Four 96-well plates, each 85.48 mm along x, 127.76 mm along y and 14.35 mm high, ride on this carrier in a laboratory shaker. The datum is its centre.

- Plates: one in each quarter. Spring leaves push it outward against fixed stops. Near the floor the leaves stand at x = ±28 and y = ±6 mm; from there to the stops, allow 86.5 mm along x and 128.5 mm along y.
- Spring clips: held from above by M3 screws at (±22, ±42), (±22, ±90), (±45, 0) and (±93, 0).
- Support: a flat frame below, 170 x 162 mm outside and 140 x 132 mm inside, with M4 screws at (±80, ±75), under the plates.
- Loading: one gloved hand, up to 15 N, lifting plates over the stops.
- Motion: a level circle at 13.7 m/s². Each kilogram carried adds 13.7 N to be balanced.
- Spilt liquid must run off. Wiped with 70% ethanol.
- Yearly need: 3,000.

Flat support with upright stops on all four sides makes this a folded sheet part, laser cut and bent. I choose 5052-H32 aluminium because the tray swings: its 212 cm³ weigh 0.57 kg, while steel would add 1.1 kg and 15 N to be balanced.

The stops are four rims. Their inner faces lie at 28 + 86.5 = 114.5 mm and 6 + 128.5 = 134.5 mm from the centre, so the tray measures 235 x 275 mm outside. They rise 9 mm above the floor, which leaves at least 5 mm of each plate showing for the fingers.

The sheet is 3 mm thick. That gives the tapped M3 holes six turns of thread and lets the M4 heads sink flush under the plates. The inner fold radius is also 3 mm, the least this sheet bears. A plate's skirt rides up that radius, so the plate leans by about one degree, which I accept.

The rims stop 11 mm short of each corner. This lets them fold without meeting, and liquid drains through the gaps.

The model, in build123d:

```python
"""Tray."""

from build123d import *

UP = (Align.CENTER, Align.CENTER, Align.MIN)


def both_sides(*points):
    return [(side * x, y) for x, y in points for side in (-1, 1)]


TRAY_SCREW = (4, 14, 8.4)
TRAY, TRAY_T, TRAY_H, TRAY_NOTCH, RIM_R, FOLD_R = (235, 275), 3, 12, 11, 5, 3  # the fold's radius is the least that this sheet bears
TRAY_SCREWS = both_sides((80, -75), (80, 75))
CLIP_PITCH = 48
CLIPS = [Location((x, y, 0)) for x, y in both_sides((22, -66), (22, 66))] + [Location((x, y, 0), 90) for x, y in both_sides((69, 0))]
CLIP_SCREWS = [tuple((at * Pos(0, end * CLIP_PITCH / 2)).position)[:2] for at in CLIPS for end in (-1, 1)]

bend = FOLD_R + TRAY_T
with BuildPart() as room:
    with Locations((0, 0, TRAY_T)):
        Box(TRAY[0] - 2 * TRAY_T, TRAY[1] - 2 * TRAY_T, TRAY_H, align=UP)
    fillet(room.edges().group_by(Axis.Z)[0], FOLD_R)
with BuildPart() as tray:
    with BuildSketch():
        RectangleRounded(TRAY[0] - 2 * bend, TRAY[1] - 2 * bend, TRAY_NOTCH - bend)
    extrude(amount=TRAY_T)
    for turn, (across, along) in zip((0, 90, 180, 270), (TRAY, TRAY[::-1]) * 2):
        with BuildPart(Plane.XY, mode=Mode.PRIVATE) as rim:
            with Locations((across / 2 - bend, 0, 0)):
                Box(bend, along - 2 * TRAY_NOTCH, TRAY_H, align=(Align.MIN, Align.CENTER, Align.MIN))
            fillet(rim.edges().filter_by(Axis.X).group_by(Axis.Z)[-1], RIM_R)
            fillet(rim.edges().filter_by(Axis.Y).group_by(Axis.Z)[0].sort_by(Axis.X)[-1], bend - 0.01)
        add(rim.part.rotate(Axis.Z, turn))
    add(room.part, mode=Mode.SUBTRACT)
    with Locations(*[(x, y, TRAY_T) for x, y in CLIP_SCREWS]):
        Hole(1.5)
    with Locations(*[(x, y, TRAY_T) for x, y in TRAY_SCREWS]):
        CounterSinkHole(2.25, TRAY_SCREW[2] / 2, counter_sink_angle=90)

result = tray.part
```
